Midway in a servo's gear train, this gear idles on a 1.4 mm brass shaft, at up to about 970 rpm, and passes on 16 N mm at a rare stall. Measured from its underside, it is driven by a 9-tooth pinion (module 0.25, shift +0.6, 2.98 mm over the tips) reaching from z = -0.2 to 1.15, and drives a 31-tooth wheel (module 0.3, shift -0.5, 9.64 over the tips) between z = 1.2 and 3.2, both on 6.0 mm centres with 20 degree teeth. A fixed thrust face lies at z = -0.05 out to radius 2.2, the next gear's hub lies at z = 3.4 and can press down with 50 N, and the housing wall is at radius 5.21; the air may be humid, and the yearly need is 500,000.

Both meshes are fixed by their partners: 39 teeth below and 9 above, moulded as one piece so that no joint has to carry the torque. PA6 runs greased on brass, and since it swells in humid air, the mould is cut so that the gear leaves it 0.7% small and grows to size in room air.

The wheel's face is 1.0 mm, and its 10.02 mm tip diameter leaves 0.2 to the wall. The pinion runs up to z = 3.35, which leaves 0.05 of float under the next hub and makes the gear a strut for the 50 N push.

The bore is 1.44 mm, leaving 0.40 mm of rim under the pinion's roots. That is thin: I estimate nearly 50 MPa there at stall, close to what damp nylon bears, so it needs a stall test. A ring recess 0.25 mm deep under the web takes the gates, clear of the hub's thrust face.

The part in CadQuery (millimetres):

```python
"""Second gear."""

from math import acos, cos, pi, radians, sin, tan
import cadquery as cq

EDGE_R = 0.3
TOP_SEAM = 16.0
LEAD_IN = 0.2
PRESSURE_ANGLE = 20
THINNING, ROOT_CLEARANCE, WHEEL_ROOT = 0.05, 0.2, 0.85  # in modules


class Teeth:
    def __init__(self, module, count, shift, tip_r, root_r, thinning=THINNING):
        self.module = module
        self.count = count
        self.shift = shift
        self.tip_r = tip_r
        self.root_r = root_r
        self.thinning = thinning


def mesh(module, pinion, wheel, shift, pinion_d, wheel_d, wheel_thinning=THINNING, clearance=ROOT_CLEARANCE):
    """A pinion and its wheel, with their tip diameters. Their shifts cancel, so the centres stay standard."""
    reach = module * ((pinion + wheel) / 2 - clearance)
    return Teeth(module, pinion, shift, pinion_d / 2, reach - wheel_d / 2), Teeth(module, wheel, -shift, wheel_d / 2, reach - pinion_d / 2, wheel_thinning)


STAGE_2 = mesh(0.25, 9, 39, 0.6, 2.98, 10.02)  # contact ratio 1.39, and 1.12 with the centres 0.07 wide
STAGE_3 = mesh(0.3, 9, 31, 0.5, 3.54, 9.64)  # contact ratio 1.37, and 1.15 with the centres 0.07 wide
BORE_PLAY = 0.04
FLOAT = 0.05
WHEEL_GAP = 0.2
GEAR_1_FACE, GEAR_2_FACE, GEAR_3_FACE = 0.9, 1.0, 2.0
GEAR_1_Z = TOP_SEAM + WHEEL_GAP
GEAR_2_Z = GEAR_1_Z + GEAR_1_FACE + WHEEL_GAP
GEAR_3_Z = GEAR_2_Z + GEAR_2_FACE + WHEEL_GAP
OUTPUT_Z = GEAR_3_Z + GEAR_3_FACE + WHEEL_GAP
GEAR_HUB_R, GEAR_RIM, RECESS = 1.8, 1.0, 0.25  # the gates lie in a recess of that share of the face, off the thrust faces
POT_SHAFT_D = 1.4


def polar(r, angle):
    return r * cos(angle), r * sin(angle)


def gear_plan(teeth):
    """Involute teeth. A pinion has a tooth on +x and round roots; a wheel has a gap there, and its teeth flare into parabolic roots."""
    alpha, pitch = radians(PRESSURE_ANGLE), 2 * pi / teeth.count
    base, root, tip = teeth.module * teeth.count / 2 * cos(alpha), teeth.root_r, teeth.tip_r
    at_base = (pi / 2 + 2 * teeth.shift * tan(alpha) - teeth.thinning) / teeth.count + tan(alpha) - alpha
    is_pinion = teeth.shift > 0
    foot = base if is_pinion else max(base, root + WHEEL_ROOT * teeth.module)
    radii = [foot + (tip - foot) * (k / 4) ** 1.5 for k in range(5)]
    flank = [(r, at_base - tan(acos(base / r)) + acos(base / r)) for r in radii]
    first = pitch * (0 if is_pinion else 0.5)
    plan = cq.Workplane("XY").moveTo(*polar(foot, first - flank[0][1]))
    for n in range(teeth.count):
        middle = first + pitch * n
        rising = [polar(r, middle - half) for r, half in flank]
        falling = [polar(r, middle + half) for r, half in reversed(flank)]
        plan = (
            plan.spline(rising[1:], includeCurrent=True)
            .threePointArc(polar(tip, middle), falling[0])
            .spline(falling[1:], includeCurrent=True)
        )
        root_middle = polar(root, middle + pitch / 2)
        next_foot = polar(foot, middle + pitch - flank[0][1])
        if is_pinion:
            plan = plan.threePointArc(root_middle, next_foot)
        else:
            plan = plan.spline([root_middle, next_foot], includeCurrent=True)
    return plan.close()


def web_recess(wheel, depth):
    """The ring that is cored out of a wheel's underside, between hub and rim"""
    return (
        cq.Workplane("XY")
        .circle(wheel.root_r - GEAR_RIM)
        .circle(GEAR_HUB_R)
        .extrude(depth)
        .faces(">Z")
        .edges()
        .fillet(min(0.9 * depth, EDGE_R))
    )


wheel = STAGE_2[1]
pinion = STAGE_3[0]
face = GEAR_2_FACE
height = OUTPUT_Z - FLOAT - GEAR_2_Z
shaft_d = POT_SHAFT_D

bore = cq.Workplane("XY").circle((shaft_d + BORE_PLAY) / 2).extrude(height)

result = (
    gear_plan(wheel)
    .extrude(face)
    .union(gear_plan(pinion).extrude(height - face).translate((0, 0, face)))
    .cut(web_recess(wheel, RECESS * face))
    .cut(bore)
    # The chamfer at the bore's mouth
    .faces("<Z")
    .edges(cq.selectors.RadiusNthSelector(0))
    .chamfer(LEAD_IN)
)
```
